This part joins a trailer's ball coupling to its overrun brake: it carries the nose and slides rearward when the car slows. All positions are mm behind its front end, with the part drawn out.

- Ball centre: 75 ahead of the front end.
- Coupling head: round socket of 50.2, with two horizontal M12 cross bolts at 26 and 80.
- Guide bushes: bore 50.4, centred at 230 and 413.
- Buffer ring, bore 49.5: at 427 to 437. Push collar: at 437 to 447.
- Stroke: 90, ended by this part's rear end meeting a plate at 542.
- A gas damper of 32 diameter lies inside, its eye on the second bolt.
- Loads: 2250 N down at the ball; 7.7 kN of pull.
- Greased and under a bellows, but in a salty place. Yearly need: 1,500.

The sockets set 50 outside, and the damper needs more than 32 inside. S355 tube of 50 x 5 leaves a bore of 40, so 4 clear all round. It must be drawn precision tube, at most 50.1 outside once plated: structural tube may be 0.5 over, and would then enter neither the socket nor the bushes.

Bending is worst at the front bush, 305 behind the ball: 2250 N x 305 mm is 686 N m, and over 7245 mm³ that is 95 MPa. The two 13 mm bolt holes run horizontally, through the sides, where vertical bending stresses the wall least. The pull bears on two bolts in two walls each: 7700 N over 4 x 12 x 5 mm², 32 MPa.

The length is 452, which is 542 less the stroke, so the tube's own end is the stop. It also leaves 5 behind the collar for a weld.

The tube is sawn and drilled, the collar is welded on, and the two are then zinc-plated: welding afterwards would burn off the zinc and give off harmful fumes. A hot-dip coat would be too thick and uneven for the 0.4 of play in the bushes.

The model, in CadQuery:

```python
"""Drawtube.

It lies along z about its middle: the front end is at z = -226, and the bolt holes run along x.
BACK_Y, DRAWTUBE_FRONT and HEAD_BOLT_Y are places along the trailer; less DRAWTUBE_FRONT, they are mm behind the front end.
"""

import cadquery as cq

STROKE = 90
BACK_Y = -2218
DRAWTUBE_D = 50
DRAWTUBE_T = 5
DRAWTUBE_FRONT = -2760
HEAD_BOLT_Y = (-2734, -2680)

DRAWTUBE_L = BACK_Y - STROKE - DRAWTUBE_FRONT
DRAWTUBE_HOLES = [(0, y - DRAWTUBE_FRONT - DRAWTUBE_L / 2) for y in HEAD_BOLT_Y]

tube = (
    cq.Workplane("XY")
    .circle(DRAWTUBE_D / 2)
    .circle(DRAWTUBE_D / 2 - DRAWTUBE_T)
    .extrude(DRAWTUBE_L / 2, both=True)
)

holes = (
    cq.Workplane("YZ")
    .pushPoints(DRAWTUBE_HOLES)
    .circle(13 / 2)  # ISO 273 fine, for M12
    .extrude(DRAWTUBE_D, both=True)
)

result = tube.cut(holes)
```
